This beam closes one end of an AGV's upper chassis frame. Two long beams, 150 mm square, butt against its inner face with their centres 625 mm either side of its middle and their tops level with its own. A lift plate laps 30 mm over its inner top edge and can press down with 22 kN at 450 mm either side of the middle. The end skirt is welded to its outer face, 150 mm from the inner one; the skirt's flat is 1,490 mm wide there. A sheet guard stands on top, held by M5 screws at the middle and 580 mm either side, 64 mm from the inner face. It works indoors, and ten are needed a year.

The beam has to meet 150 mm square neighbours flush and take welds on three sides, so I use 150 × 150 × 8 box section in S355, sawn square. At 1,400 mm it ends level with the long beams' outer faces, so their whole ends bear on it, and it stays inside the skirt's flat.

Bending is mild: 22 kN × 175 mm = 3.9 kN·m, over about 200 cm³, gives 19 MPa. Stiffness and flush joints set the section, not strength.

The guard's three M5 threads go straight into the top wall. Its 8 mm give ten turns, so no nuts are needed inside a closed tube. They lie 11 mm off the beam's centre line, well inside the flat between the corner radii.

The model, in CadQuery:

```python
"""End beam, along X. The origin is its centre: the inner face lies on y = -75, and the top on z = 75."""

import cadquery as cq

HALF_L = 1375
SKIRT_T = 5
BEAM = (150, 150, 8, 16)
BEAM_X = 625
BEAM_OUT = BEAM_X + BEAM[0] / 2
BEAM_END = HALF_L - SKIRT_T - BEAM[0]
GUARD_Y = 1264
GUARD_FOOT = 34
GUARD_PITCH = 580


def box_tube(section, length):
    """Box section along X, centred."""
    wide, high, wall, radius = section
    bore = cq.Workplane("XY").box(length, wide - 2 * wall, high - 2 * wall).edges("|X").fillet(radius - wall)
    return cq.Workplane("XY").box(length, wide, high).edges("|X").fillet(radius).cut(bore)


END_GUARD_SCREW_Y = GUARD_Y + GUARD_FOOT - 14

beam = box_tube(BEAM, 2 * BEAM_OUT)
beam = (
    beam.copyWorkplane(cq.Workplane("XY", origin=(0, END_GUARD_SCREW_Y - BEAM_END - BEAM[0] / 2, BEAM[1] / 2)))
    .rarray(GUARD_PITCH, 1, 3, 1)
    .hole(5, BEAM[2])  # M5, for the end guard
)

result = beam
```
